Pupils lift this wing off a model biplane to reach the cells below, and otherwise use it as a handle.

Requirements, in mm from the centre line (y) and from the middle of the struts (x, aft positive):
- It rests on two struts at y = ±49, each 2.5 thick and 27 long fore and aft.
- Each strut has two sprung prongs on top, 2.5 high and 11.3 across their heads when free. Each head should be squeezed in by 0.15.
- It goes on and comes off by hand, straight up, many times.
- A hand presses on its middle with 20 N.
- The propeller turns ahead of x = -50.
- Span no more than 190.
- It is the face of the model from above and should look like an aircraft's wing.
- Dry classroom, 1,000 a year, low price.

A hand in the middle is the main load: 20 N over struts 98 mm apart gives 20 x 98 / 4 = 490 N mm. I make the wing deep there, 42.4 mm fore and aft. In 2.5 mm MDF that gives 11 MPa, against a strength of about 30.

The prongs set the slots. At 11 mm long they squeeze each head by 0.15 mm. They are 2.7 mm wide, so the 2.5 mm prongs slide freely sideways and only the slot's ends grip. The prongs are as high as the sheet is thick and end flush with the top.

Laser cutting suits the price and holds the slot's length closely. The same run scores the panel lines on the top face, 0.2 mm wide and only 0.3 mm deep, so they take little from the section. The span is 170 mm. The bowed leading edge and the two arrow outlines are for looks.

The part in CadQuery (millimetres):

```python
"""Upper wing."""

import cadquery as cq

T = 2.5                      # every plate; the slots follow it when a batch measures otherwise
PLAY = 0.2                   # sideways play of the struts' prongs in their slots: twice the laser's scatter
SLOT_W = T + PLAY
STRUT_SLOT_L = 11
SCORE_W, SCORE_DEPTH = 0.2, 0.3
WIDE_BRIDGE_W = 1.5
STUB = 0.2
HALF_SPAN = 85
STRUT_Y = 49
CORNER_R = 1
UPPER_CENTRE = (-27.4, 26.5)
UPPER_ROOTS = (-18.2, -15.9)         # leading edge inside and outside the arrow
UPPER_BOW = (-7.4, 69)
UPPER_TIP_X, UPPER_TIP_R, UPPER_REAR = 1.7, 7, 15
UPPER_ARROW_X = -29.3
ARROW_Y, ARROW_L, ARROW_W, SHANK_W = 47.7, 7, 9.6, 5.2
PANEL_APEX = (10, 80.1)              # scored seam of the tip panel
PANEL_BEND = [(4, 77.7), (-1, 71.8)]
PANEL_RUN = [(-12.3, 50), (-23.3, 24.8)]
PANEL_HOOK = [(-24.8, 22.5), (-26.8, 21.3)]
UP = cq.Vector(0, 0, 1)


def arrow(tip_x, roots):
    """A missile on the leading edge, from its inner root round to its outer root."""
    barb_x = tip_x + ARROW_L
    inner, outer = ARROW_Y - SHANK_W / 2, ARROW_Y + SHANK_W / 2
    return [(roots[0], inner), (barb_x, inner), (barb_x, ARROW_Y - ARROW_W / 2), (tip_x, ARROW_Y),
            (barb_x, ARROW_Y + ARROW_W / 2), (barb_x, outer), (roots[1], outer)]


def arc(start, middle, end):
    return cq.Edge.makeThreePointArc(cq.Vector(*start), cq.Vector(*middle), cq.Vector(*end))


def wing_seams():
    """The seam of one tip panel: a line and three arcs, end to end."""
    start = (STRUT_SLOT_L / 2 - SCORE_W, STRUT_Y + SLOT_W / 2 - SCORE_W)
    return [
        cq.Edge.makeLine(cq.Vector(*start), cq.Vector(*PANEL_APEX)),
        arc(PANEL_APEX, *PANEL_BEND),
        arc(PANEL_BEND[-1], *PANEL_RUN),
        arc(PANEL_RUN[-1], *PANEL_HOOK),
    ]


def beside(seams, shift):
    """Ends and middles of the seams, moved to the left by shift and mitred at the corners."""
    def moved(spot, before, after):
        across = UP.cross(before + after) * (shift / (1 + before.dot(after)))
        spot = spot + across
        return (spot.x, spot.y)

    points = []
    before = seams[0].tangentAt(0)
    for seam in seams:
        middle = seam.tangentAt(0.5)
        points.append(moved(seam.positionAt(0), before, seam.tangentAt(0)))
        points.append(moved(seam.positionAt(0.5), middle, middle))
        before = seam.tangentAt(1)
    points.append(moved(seams[-1].positionAt(1), before, before))
    return points


missile = arrow(UPPER_ARROW_X, UPPER_ROOTS)

# One half of the plate
half = cq.Workplane("XY").moveTo(UPPER_CENTRE[0], 0).lineTo(*UPPER_CENTRE)
for point in missile:
    half = half.lineTo(*point)
half = (
    half.threePointArc(UPPER_BOW, (UPPER_TIP_X, HALF_SPAN))
    .lineTo(UPPER_REAR, HALF_SPAN)
    .lineTo(UPPER_REAR, 0)
    .close()
    .extrude(T)
)
for corner_x, radius in ((UPPER_TIP_X, UPPER_TIP_R), (UPPER_REAR, CORNER_R)):
    half = half.edges(cq.selectors.NearestToPointSelector((corner_x, HALF_SPAN, T / 2))).fillet(radius)

# Stub of the bridge on the bowed leading edge, square to the edge
bow_centre = arc(missile[-1], UPPER_BOW, (UPPER_TIP_X, HALF_SPAN)).arcCenter()
outward = cq.Vector(*UPPER_BOW) - bow_centre
bow_stub = (
    cq.Workplane(cq.Plane(origin=(*UPPER_BOW, 0), xDir=outward, normal=(0, 0, 1)))
    .rect(2 * STUB, WIDE_BRIDGE_W)
    .extrude(T)
)
strut_slot = cq.Workplane("XY").center(0, STRUT_Y).rect(STRUT_SLOT_L, SLOT_W).extrude(T)
half = half.union(bow_stub).cut(strut_slot)

rear_stub = cq.Workplane("XY").center(UPPER_REAR, 0).rect(2 * STUB, WIDE_BRIDGE_W).extrude(T)
wing = half.union(half.mirror("XZ")).union(rear_stub)

# Scored seams of the tip panels
seams = wing_seams()
left = beside(seams, SCORE_W / 2)
right = beside(seams, -SCORE_W / 2)
score = cq.Workplane("XY", origin=(0, 0, T)).moveTo(*left[0]).lineTo(*left[2])
for i in (3, 5, 7):
    score = score.threePointArc(left[i], left[i + 1])
score = score.lineTo(*right[8])
for i in (7, 5, 3):
    score = score.threePointArc(right[i], right[i - 1])
score = score.lineTo(*right[0]).close().extrude(-SCORE_DEPTH)

result = wing.cut(score).cut(score.mirror("XZ"))
```
